In an underwater gripper, a gear motor turns this piece and a nut on it pulls the jaws shut. The nut must stay put when power is off.

Datum: the face on which the front spring pack bears; distances run forward (+) and back (−) along the axis.

- Nut: bronze, 8 × 1.5 mm thread. Its rear face travels from 0 to +12 mm; its bore is blocked 23 mm ahead of that face.
- Behind the datum: a spring pack 13 mm long, a thrust bearing 8 × 16 × 5 mm, then the same in reverse order, ending at −39 mm. The bearings must push on this piece from both sides. Spring bores are 8.2 mm.
- Motor coupling: a slot 3.08 mm wide, open from −39.5 to −45.5 mm.
- The springs let the piece shift by 1.1 mm each way; it must keep driving.
- Load 850 N and 0.75 N m at peak. Dry, greased. 50 a year.

The screw has to push, lock and float lengthwise. I turn it from 316 bar and mill its tail.

The 1.5 mm lead climbs at 3.9°, below the friction angle of greased steel on bronze, so the load can't turn it back. The threaded end reaches 21 mm ahead of the datum. That leaves 2 mm to the nut's blocked bore when the jaws are shut, and 8 mm of full thread, five turns, when they are open.

A collar 13 mm across fills the 3 mm left between the two bearings. Inside its chamfer the ledge is 70 mm², so 850 N press with 12 MPa. The shaft is 8 mm on both sides, and bearings and springs slide on from either end.

The tail is a tongue 3 mm thick and 6 mm long. It stops 1.5 mm short of the slot's floor, so the screw can shift by the springs' 1.1 mm and still be driven. At 0.75 N m the tongue carries about 40 MPa in torsion.

CAD program (CadQuery, mm):

```python
"""Lead screw. z runs forward along the axis; the brief's datum lies at z = -61 (THRUST_Z)."""

import cadquery as cq

SIDES = (1, -1)
WASHER_T = 1.6
STROKE = 12
ROD_D = 8
NUT_BACK = -55
THRUST_W = 5
SCREW_COLLAR = 3
SCREW_TIP = -40
DISC_H = 1.14
DISCS = 10
PACK_L = WASHER_T + DISCS * DISC_H
THRUST_Z = NUT_BACK - STROKE / 2
COLLAR_Z = THRUST_Z - PACK_L - THRUST_W
ADAPTOR_Z = COLLAR_Z - SCREW_COLLAR - THRUST_W - PACK_L
COUPLING_Z = ADAPTOR_Z - 0.5
TONGUE_T = 3
TONGUE_L = 6
SCREW_FLOAT = 1.5
TONGUE_Z = COUPLING_Z + SCREW_FLOAT


def make_lead_screw_blank():
    back, end = COLLAR_Z - SCREW_COLLAR, TONGUE_Z - TONGUE_L
    rod = (
        cq.Workplane("XY", origin=(0, 0, end))
        .circle(ROD_D / 2)
        .extrude(SCREW_TIP - end)
        .faces(">Z")
        .chamfer(1)
        .faces("<Z")
        .chamfer(0.4)
    )
    collar = (
        cq.Workplane("XY", origin=(0, 0, back))
        .circle(13 / 2)
        .extrude(SCREW_COLLAR)
        .faces("<Z or >Z")
        .chamfer(0.3)
    )
    return rod.union(collar)


tongue_sides = (
    cq.Workplane("XY", origin=(0, 0, TONGUE_Z - TONGUE_L))
    .pushPoints([(0, s * (TONGUE_T + ROD_D) / 2) for s in SIDES])
    .rect(2 * ROD_D, ROD_D)
    .extrude(TONGUE_L)
)

result = make_lead_screw_blank().cut(tongue_sides)
```
